- Turns a robot's door arm. Each robot has four: 12,000 a year.
- All heights are from the deck under it; the axis is upright.
- Two plain bushes with 8 mm bore guide it, at 52.2 to 57.7 and at 218.3 to 223.8 mm.
- The arm's 8 mm H7 bore fills the room between them. A 3 x 16 mm spring pin crosses arm and shaft at 138 mm.
- At the foot a tolerance ring, 8 x 9.5 x 10 mm, grips it from 33.5 to 43.5 mm and slips at 2.5 N m. The bore round it has its floor at 32 mm.
- On the top a magnet, 6 mm wide and 2.5 high, is glued. A sensor's face is at 230 mm and wants 1.5 mm of air.
- A hand on the open door puts up to 145 N sideways on each bush.
- It is pushed in lengthwise through bushes and arm.

Since it goes in through everything it carries, the shaft has one diameter from end to end, with 0.5 mm chamfers. I grind it to 7.95 mm, which runs in the 8 mm bushes with 0.05 mm of play and still suits the ring.

The length follows from both ends. The foot stands at 33 mm, 1 mm off the floor of its bore. The top is at 226 mm: 230 less 1.5 of air and 2.5 of magnet. That makes 193 mm.

The weakest place is the 3 mm cross hole. There 2.5 N m gives 2,500 / (π x 7.95³ / 16 - 3 x 7.95² / 6) = 37 MPa of shear, low for stainless 303. The pin takes 2,500 / 7.95 = 314 N on each side.

Stainless 303 turns freely, needs no plating that would alter the fit, and is hardly magnetic, so it leaves the magnet's field alone.

The part in CadQuery (millimetres):

```python
"""Door shaft."""

import cadquery as cq

ARM_Z = 138
SHAFT_D = 7.95
SHAFT_Z = (33, 226)

low, high = SHAFT_Z
shaft = (
    cq.Workplane("XY", origin=(0, 0, low))
    .circle(SHAFT_D / 2)
    .extrude(high - low)
    .edges("%CIRCLE")
    .chamfer(0.5)
)
bore = cq.Workplane("XZ", origin=(0, 5, ARM_Z)).circle(3 / 2).extrude(10)

result = shaft.cut(bore)
```
